This is the left half of a double-insulated hand mixer's body, within 210 x 150 x 80 mm overall, with a hand opening of at least 90 x 24 mm and air slots up to 2 mm wide; it meets its right half on the middle plane and holds everything while the mixer is put together. From the point on that plane where worm and wheels cross, x toward the heel and z up, it holds two 11 mm rubber cushions (x 31 and 100, z 0, 22 to 27.8 mm out), clears a 12.85 mm beater sleeve (x 0, 16 out, ending at z -35.3), and guides a 15.5 mm button (x -14.5, stroke 7) and a lever along x at z 78, with journals of 5 mm at x 1 and 7 mm at x 19. It also carries two upright coil springs (x -14.5 under the button's ejector, x 5.65 round the lever's 2.1 x 2.4 mm detent plunger), a 2.4 mm thick switch frame (x 26.3 to 28.7, z 61.4 to 80.4), a 26 x 36 mm circuit board at x 134, z 12, a 36 mm fan's air guide at x 117, and a 5.5 mm cord leaving at x 145, z 73, with its clamp at x 137, z 44; 300,000 a year.

The shell has to be housing, chassis and assembly tray at once, so I mould it in one piece from flame-retardant ABS, parted at the middle plane. Ribs, bosses and slots then run along the pull, most with 0.5 degrees of draft. The 13 mm beater hole in the belly lies across the pull, so the mould needs a side core there, drawn downward.

The wall is 2.2 mm and most ribs are 1.4 mm at their free edges. Cups hold the cushions, and half-round cuts in ribs form the lever's bearings. The rear bearing rib also screens the window from live parts. Another rib, with a 22 mm eye, guides air to the fan.

The seats for the two coil springs reach 2.8 mm over the seam, so the springs stay put until the other half is on. Slotted ribs keep the leads off the seam. Bosses with 2.4 mm pilot holes take 2.9 mm tapping screws for the right half, board and cord clamp. A lip 0.9 mm thick and 1.5 mm high runs along the seam, with gaps of about 6 mm every 50 mm or so, where the walls only butt. The heel is hollowed, so the mixer stands on its rim.

The part in build123d (millimetres):

```python
"""Left shell."""

from functools import cache
from math import cos, radians, sin, tan
from build123d import *

DRAFT = 0.5
WALL, HALF, CORNER, BELLY_DRAFT = 2.2, 35, 4, 2
BODY = [  # guide sections: x, sweep of the belly end, lean of the top end, belly, top, half width, fullness, shift of the inside
    (-32.8, -5, 4, -34, 84, 0, 2.4, 1),
    (-32.2, -5, 4, -38, 88.5, 14, 2.4, 1),
    (-28, -5, 2, -39.3, 90, 32, 2.4, 0.8),
    (0, 0, 0, -39.3, 91.5, HALF, 2.25, 0),
    (50, 10, 0, -37, 87.5, HALF, 2, 0),
    (100, 38, 0, -34, 80.5, HALF, 2, 0),
    (131, 56, 0, -32.5, 75.5, HALF, 2.05, -0.4),
    (135.5, 57, 0, -32, 75, HALF, 2.05, -0.8),  # step down to the waist
    (139, 54, 0, -31.5, 67.5, 34, 1.85, -0.8),
    (144, 42, 0, -29.5, 66.5, 33.5, 1.9, 0),
    (150, 17, 0, -27, 70, 34.5, 1.9, 0.4),
    (162, 0, 0, -34, 75, 36, 2, 0.4)]
SCOOP = [  # guide ovals of the handle opening: x0, x1, z0, z1, y at its bottom, ends and top, growth and sinking of the inside
    (12, 112, 29.5, 57, 0, 0, 0, 1.05, 0),
    (11.5, 112.5, 29, 57.5, 16.5, 13.5, 6.5, 1.05, 0.3),
    (8, 116, 27, 60.5, 29, 23, 13.5, 1, 0.9),
    (-7, 126, 14, 66, 33, 27.5, 19.5, 0.6, 1.1),
    (-14, 133, 7, 72, 35, 31, 22.5, 0.3, 1),
    (-15, 134, 6, 73, 45, 45, 45, 0, 0)]
SCOOP_SLOPE, SCOOP_BLEND = 0.07, 6
HEEL_X, HEEL_Z, HEEL_R = 155, 21, 400
VENT_W, VENT_PITCH = 1.7, 4.2
NOSE_VENT_Z, NOSE_VENT_Y, NOSE_VENT_ENDS = -22.5, 21, (8.5, 4.5, 1, -2, -5, -7.5)
HEEL_VENT_Z, HEEL_VENT_Y, HEEL_VENT_X, HEEL_VENTS = -15, 18, 151.5, 6
RIB, LIP, LIP_H, PLAY, LEAD_IN, SEAT_Y = 1.4, (0.25, 1.15), 1.5, 0.1, 0.5, 2.8
SHELL_SCREWS = [(-4.5, 53.5, 6), (20, -26, 12), (46, 69, 1), (123, 61, 3), (140, -14, 12)]  # x, z, how far left of the seam the bosses meet
PILOT = 2.4
BOSS_D = 5.8
SCREW_HOLE = 3.2
WELL_D = 6.2
CENTRES = 32
SLEEVE_END = -35.3
MOUNTS = (31, 100)
MOUNT_Y = 22
CUSHION_D, CUSHION_L, SQUEEZE = 11, 7, 1.2
BAFFLE_X, BAFFLE_Z, EYE_D = 117, 33, 22
MOUTH_D = 11
BUTTON_X = -14.5
BUTTON_D = 15.5
BUTTON_Z = 78
STROKE = 7
FLANGE_T = 2
STEM_X = 7
STEM_Y = 3.6
GUIDE_Z = 44
PEG_D = 3.8
SEAT_Z = 11.5
STOP_Z = BUTTON_Z - STROKE
LEVER_X = 7
LEVER_Z = 78
DRUM_R = 12
DRUM_W = 10
WINDOW_Z = 79.5
WINDOW_R = 2
STEP = 34
SPEEDS = {"M": 1.5 * STEP, "0": 0.5 * STEP, "1": -0.5 * STEP, "2": -1.5 * STEP}
PIVOT_D = 5
AXLE_D = 7
AXLE_L = 18
SCREEN_X = 18.6
HORN_R = 10.6
HORN = 110
LOCK_H = 5.4
BOLT_W = 2.3
JAW_PLAY = 0.3
PLUNGER_W = 2.4
PLUNGER_T = 2.1
CONTACT_T = 1.6
WIPER_T = 0.3
WIPER_PRESS = 0.6
FRAME_Z, FRAME_T, FRAME_TOP, FRAME_FOOT, FRAME_HALF = AXLE_L + WIPER_T - WIPER_PRESS + CONTACT_T, 2.4, 2.4, -15, 12
PLUNGER_X = LEVER_X - JAW_PLAY - PLUNGER_T / 2
STOP_Y, STOP_H = 5.5, HORN_R * cos(radians(HORN - SPEEDS["M"]))  # where the cam's horns end the lever's travel
GUARD_AT = (145, 0, 73)
GUARD_LEAN = 20
CORD_BOSS = 11.6
NECK_D = 8
NECK_L = 14
CLAMP_X = 137
CLAMP_Z = 44
CLAMP_Y = 2
CLAMP_SPAN = 14
CORD_GAP = 4.2
BOARD_X = 134
BOARD_Z = 12
BOARD_Y = 10
BOARD_SPAN = 27
COMBS, COMB_DEPTH, LEAD_D = [(54, 76), (80, 70), (104, 62)], 8.5, 1.6  # x, z of the slotted ribs that keep the leads off the seam
GUARD = Pos(GUARD_AT) * Rot(0, GUARD_LEAN, 0)
UP, DOWN = (Align.CENTER, Align.CENTER, Align.MIN), (Align.CENTER, Align.CENTER, Align.MAX)
CUT = Mode.SUBTRACT


def polar(r, angle):
    return r * cos(radians(angle)), r * sin(radians(angle))


def stud(x, z, d, y0, y1=40, draft=DRAFT, mode=Mode.ADD):
    """A round boss, or with negative draft a hole, along the shells' pull."""
    with Locations(Pos(x, y0, z) * Rot(-90, 0, 0)):
        Cone(d / 2, d / 2 + (y1 - y0) * tan(radians(draft)), y1 - y0, rotation=(0, 0, 30), align=UP, mode=mode)


def rib(x0, x1, z0, z1, y0=PLAY, y1=40, draft=DRAFT, mode=Mode.ADD):
    """A rib, or with negative draft a slot, along the shells' pull."""
    g = (y1 - y0) * tan(radians(draft))
    add(Solid.make_wedge(x1 - x0, y1 - y0, z1 - z0, -g, -g, x1 - x0 + g, z1 - z0 + g, Plane((x0, y0, z0))), mode=mode)


def groove(x0, x1, z0, z1, y0, y1):
    """A slot with a flared mouth, which finds its piece as the shells close."""
    rib(x0, x1, z0, z1, y0 - 1, y1, -DRAFT, CUT)
    rib(x0 - LEAD_IN, x1 + LEAD_IN, z0 - LEAD_IN, z1 + LEAD_IN, y0 - PLAY, y0 + 2 * LEAD_IN, -30, CUT)


def faired(guides):
    """A smooth face that follows the guide sections."""
    n = len(guides) - 2
    return Shell.make_loft([Wire([Edge.make_bspline(line, [0, 0, *range(n + 1), n, n], 2)]) for line in zip(*guides)]).face()


def arch(row, wall):
    """Half a section of the body: flat belly, round corner, and an arch up to the handle."""
    x, sweep, lean, belly, top, half, n, shift = row
    r, w, belly, top, n = CORNER - wall, HALF - wall, belly + wall, top - wall, n - wall / 50
    rise = (w - r) * tan(radians(BELLY_DRAFT))
    foot = belly + rise + r
    points = [((w - r) * k / 11, belly + rise * k / 11) for k in range(11)]
    points += [(w - r + y, foot + z) for y, z in (polar(r, a) for a in (-90, -61, -32, -3))]
    points += [(w * c ** (2 / n), foot + (top - foot) * s ** (2 / n)) for c, s in (polar(1, a) for a in (1, 2.5, 5, 10, *range(18, 90, 6)))] + [(0, top)]
    if not half:  # the seam down the nose
        points = [(0, z + y / 4 * (belly + top - 2 * z) / (top - belly)) for y, z in points]
    high = lambda z: (z - belly) / (top - belly)
    return [(x + shift * wall - sweep * (1 - high(z)) ** 3.6 + lean * high(z) ** 3, y * half / HALF, z) for y, z in points]


def oval(row, wall, start):
    """The front or the rear half of a guide of the handle opening."""
    x0, x1, z0, z1, low, mid, high, grow, sink = row
    a, b = (x1 - x0) / 2 + grow * wall, (z1 - z0) / 2 + grow * wall
    return [((x0 + x1) / 2 + a * c, mid + (high - low) / 2 * s + ((high + low) / 2 - mid) * s * s - sink * wall, (z0 + z1) / 2 + b * s - SCOOP_SLOPE * a * c)
            for c, s in (polar(1, k) for k in range(start, start + 181, 10))]


@cache
def half_body(wall):
    """The right half of the housing as a solid, or with a wall the room inside it."""
    skin = faired([arch(row, wall) for row in BODY])
    scoop = Shell([faired([oval(row, wall, start) for row in SCOOP]) for start in (90, 270)])
    mouths = scoop.edges().group_by(lambda e: (e @ 0.5).Y, tol_digits=1)
    *seam, end = skin.edges().sort_by(lambda e: (e @ 0.5).Y)
    chord = Edge.make_line(end @ 0, end @ 1)
    with BuildPart() as body:
        add(Solid(Shell([skin, Face(Wire([*seam, chord])), Face(Wire([end, chord]))])))
        add(Solid(Shell([*scoop.faces(), Face(Wire(mouths[0])), Face(Wire(mouths[-1]))])), mode=CUT)
        fillet(body.edges().filter_by(lambda e: e.bounding_box().min.Y > 5), SCOOP_BLEND - wall / 2)
        stud(HEEL_X + HEEL_R, HEEL_Z, 2 * (HEEL_R + wall), -1, draft=0.7, mode=CUT)  # hollow heel
        if not wall:
            fillet(body.edges().filter_by(lambda e: e.bounding_box().min.X > HEEL_X - 1 and (e @ 0.5).Y > 1), 1)
            with BuildSketch(Plane(GUARD) * Rot(90, 0, 0)) as boss:
                Polygon((0, 0), (0, -12), (CORD_BOSS / 2 + 0.6, -12), (CORD_BOSS / 2, 0), align=None)
                fillet(boss.vertices().sort_by_distance((CORD_BOSS / 2, 0))[0], 1.2)
            revolve(axis=Plane(GUARD).location.z_axis, revolution_arc=180)
    return body.part


@cache
def fittings(left):
    # Ribs and bosses of a shell, drawn on through its wall
    with BuildPart() as p:
        for x in MOUNTS:  # cushion cups
            stud(x, 0, CUSHION_D + 3, MOUNT_Y + 1.5)
            stud(x, 0, CUSHION_D, MOUNT_Y + 1, draft=-0.6, mode=CUT)
            for a, b in ((CUSHION_D / 2 + 0.5, RIB / 2), (RIB / 2, CUSHION_D / 2 + 0.5)):
                rib(x - a, x + a, -b, b, MOUNT_Y + CUSHION_L - SQUEEZE)
        for end, z in ((BUTTON_X + 4, SEAT_Z - RIB), (SCOOP[0][0], GUIDE_Z), (BUTTON_X + 10, STOP_Z - RIB - PLAY / 2), (BUTTON_X + 10, BUTTON_Z + FLANGE_T + PLAY)):
            rib(-40, end, z, z + RIB)  # seat of the ejector's spring, guide, and the button's two stops
        for x in (BUTTON_X - BUTTON_D / 2, BUTTON_X + BUTTON_D / 2 - RIB):  # props under the lower stop
            rib(x, x + RIB, GUIDE_Z + RIB / 2, STOP_Z - RIB / 2, 2 * PLAY)
        front, sill = LEVER_X - LOCK_H - PLAY, LEVER_Z - DRUM_R - 1
        for x, z, d in ((front - RIB, sill - 0.5, PIVOT_D), (SCREEN_X, 48, AXLE_D + PLAY)):  # the lever's bearings; the rear one is the screen
            rib(x, x + RIB, z, 100)
            with Locations(Pos(x, 0, LEVER_Z) * Rot(0, 90, 0)):
                Cylinder(d / 2 + PLAY, 4, mode=CUT)
        rib(front - 1, PLUNGER_X + 3, sill - RIB, sill, 2 * PLAY)  # the plunger's guide, and the lever's stop
        rib(front - 1, LEVER_X - 0.6, LEVER_Z + STOP_H + PLAY / 2, LEVER_Z + STOP_H + WALL, STOP_Y)
        for x, z, a, half in ((BUTTON_X, SEAT_Z - RIB, PEG_D, 4.4), (PLUNGER_X, GUIDE_Z, PLUNGER_T, 3.4)):
            if left:  # the springs' seats reach over the seam, so that they stay put until the right shell is on
                rib(x - half, x + half, z, z + RIB, -SEAT_Y, PLAY, 0)
            else:
                for x0, x1 in ((x - half - 3 * PLAY, x - a / 2), (x + a / 2, x + half + 3 * PLAY)):
                    rib(x0, x1, z - 1, z + RIB + 1, -1, SEAT_Y + 3 * PLAY, -DRAFT, CUT)
        for x, a, b, z0, z1 in ((BUTTON_X, PEG_D, PEG_D / 2 + 2 * PLAY, 0, SEAT_Z + 1), (PLUNGER_X, PLUNGER_T, PLUNGER_W / 2 + PLAY, GUIDE_Z - 1, sill + 1)):
            rib(x - a / 2 - 2 * PLAY, x + a / 2 + 2 * PLAY, z0, z1, -SEAT_Y - 1, b, -DRAFT, CUT)  # ways of peg, plunger, stem and bolt
        groove(BUTTON_X - STEM_X / 2 - 2 * PLAY, BUTTON_X + STEM_X / 2 + 2 * PLAY, GUIDE_Z - 1, STOP_Z + 1, PLAY, STEM_Y / 2 + 2 * PLAY)
        rib(BUTTON_X, front + 0.5, 55.5, LEVER_Z - 1, -1, BOLT_W / 2 + 4 * PLAY, -DRAFT, CUT)
        x0, x1 = LEVER_X + FRAME_Z - 2 * PLAY, LEVER_X + FRAME_Z + FRAME_T + PLAY / 2  # sockets of the switch frame
        foot, top = LEVER_Z + FRAME_FOOT - PLAY, LEVER_Z + FRAME_TOP + PLAY
        for z0, z1, y in ((foot - RIB, foot + 4, FRAME_HALF + PLAY), (top - 4, top + RIB, 7.5)):
            rib(x0 - RIB, x1 + RIB, z0, z1, y)
            groove(x0, x1, max(foot, z0 - 1), min(top, z1 + 1), y, 20)
        rib(BAFFLE_X, BAFFLE_X + RIB, -45, BAFFLE_Z + RIB / 2, 2 * PLAY)  # baffle, with the fan's eye
        rib(BAFFLE_X - 14, BAFFLE_X + RIB + 1, BAFFLE_Z, BAFFLE_Z + RIB)
        with Locations(Pos(BAFFLE_X, 0, 0) * Rot(0, 90, 0)):
            Cylinder(EYE_D / 2, 6, mode=CUT)
        with Locations(GUARD):  # seat of the cord guard's flange
            rib(-9, 20, PLAY - NECK_L, PLAY + RIB - NECK_L)
        if left:
            for x, z in COMBS:
                rib(x - RIB / 2, x + RIB / 2, z - 2.6, z + 2.6, LIP_H)
                groove(x - 2, x + 2, z - LEAD_D / 2, z + LEAD_D / 2, LIP_H, COMB_DEPTH)
            rib(BAFFLE_X - 3, BAFFLE_X - 0.5, BAFFLE_Z - 1, BAFFLE_Z + 3, -1, COMB_DEPTH, -DRAFT, CUT)  # notch for the motor's leads
            rib(CLAMP_X - CLAMP_SPAN / 2, CLAMP_X + CLAMP_SPAN / 2, CLAMP_Z - RIB / 2, CLAMP_Z + RIB / 2, CLAMP_Y + CORD_GAP)
            for x, z, y in SHELL_SCREWS:  # room for the right shell's bosses
                stud(x, z, WELL_D + 3.8, -1, y + 2 * PLAY, -DRAFT, CUT)
            for x, z, y in [*SHELL_SCREWS, *((CLAMP_X + s * CLAMP_SPAN / 2, CLAMP_Z, CLAMP_Y) for s in (1, -1)),
                            *((BOARD_X, BOARD_Z + s * BOARD_SPAN / 2, BOARD_Y) for s in (1, -1))]:
                stud(x, z, BOSS_D, y)
                stud(x, z, PILOT, y, draft=-0.55, mode=CUT)
        else:
            for x, z, y in SHELL_SCREWS:
                stud(x, z, WELL_D + 3, -y)
    return p.part


@cache
def rim(left):
    # The left shell's lip, or the right one's rebate for it, in lengths of about 50
    seam = half_body(WALL).faces().filter_by(Plane.XZ).sort_by(Axis.Y)[0]
    sides, gap = (LIP, 0.06) if left else ((-0.5, LIP[1] + PLAY), 0.05)
    with BuildPart() as p:
        with BuildSketch(Plane.XZ):
            for edge in seam.edges():
                count, middle = round(edge.length / 50), edge @ 0.5
                out = -1 if seam.is_inside(middle + (edge % 0.5).rotate(Axis.Y, 90)) else 1
                for k in range(count):
                    spots = [(k + gap + (1 - 2 * gap) * i / 30) / count for i in range(31)]
                    with BuildLine():
                        a, b = (Spline([Plane.XZ.to_local_coords(edge @ t + (edge % t).rotate(Axis.Y, 90) * out * by) for t in spots]) for by in sides)
                        Line(a @ 0, b @ 0)
                        Line(a @ 1, b @ 1)
                    make_face()
        extrude(amount=LIP_H if left else LIP_H + 2 * PLAY, dir=(0, -1 if left else 1, 0))
    return p.part


@cache
def notches():
    """Openings that lie across the seam."""
    with BuildPart() as p:
        with Locations((BUTTON_X, 0, BUTTON_Z)):
            Cylinder(BUTTON_D / 2 + 2 * PLAY, 20, align=UP)
        with BuildSketch(Plane.XZ.offset(2)), Locations((LEVER_X + DRUM_W / 2, WINDOW_Z + 10)):
            RectangleRounded(DRUM_W + 0.8, 20, WINDOW_R)
        extrude(amount=-21, taper=DRAFT)
        with Locations(GUARD * Pos(0, 0, 2)):
            Cylinder(NECK_D / 2 + PLAY, NECK_L + 3, align=DOWN)
    return p.part


@cache
def piercings(left):
    """Vents, switch marks and screw wells."""
    with BuildPart() as p:
        for k, end in enumerate(NOSE_VENT_ENDS):
            z = NOSE_VENT_Z + k * VENT_PITCH
            rib(-40, end, z - VENT_W / 2, z + VENT_W / 2 - 0.2, NOSE_VENT_Y)
        for k in range(HEEL_VENTS):
            z = HEEL_VENT_Z + k * VENT_PITCH
            rib(HEEL_VENT_X, 165, z - VENT_W / 2, z + VENT_W / 2 - 0.2, HEEL_VENT_Y)
        for speed in "M0":
            up, out = polar(1, SPEEDS[speed])
            hit, normal = half_body(0).find_intersection_points(Axis((LEVER_X - 3.5, 30 * out, LEVER_Z + 30 * up), (0, -out, -up)))[0]
            x, y, z = hit - normal * 0.35
            rib(x - 1.5, x + 1.5, z, z + 3, y, y + 4)
        for x, z, y in [] if left else SHELL_SCREWS:
            stud(x, z, WELL_D, WALL - y)
            stud(x, z, SCREW_HOLE, -y - 0.5, WALL - y + 1)
    return p.part


@cache
def socket_hole():
    with BuildPart() as p:
        with Locations((0, CENTRES / 2, SLEEVE_END)):
            Cone(MOUTH_D / 2 + 1.6, MOUTH_D / 2 + 1, 30, align=DOWN)
    return p.part


def shell(left):
    with BuildPart() as p:
        add(half_body(0))
        add(half_body(WALL) - fittings(left), mode=CUT)
        add(rim(left), mode=Mode.ADD if left else CUT)
        add(fittings(left).split(Plane.XZ))
        for opening in (notches(), piercings(left), socket_hole()):
            add(opening, mode=CUT)
    return p.part


result = shell(True).mirror(Plane.XZ)
```
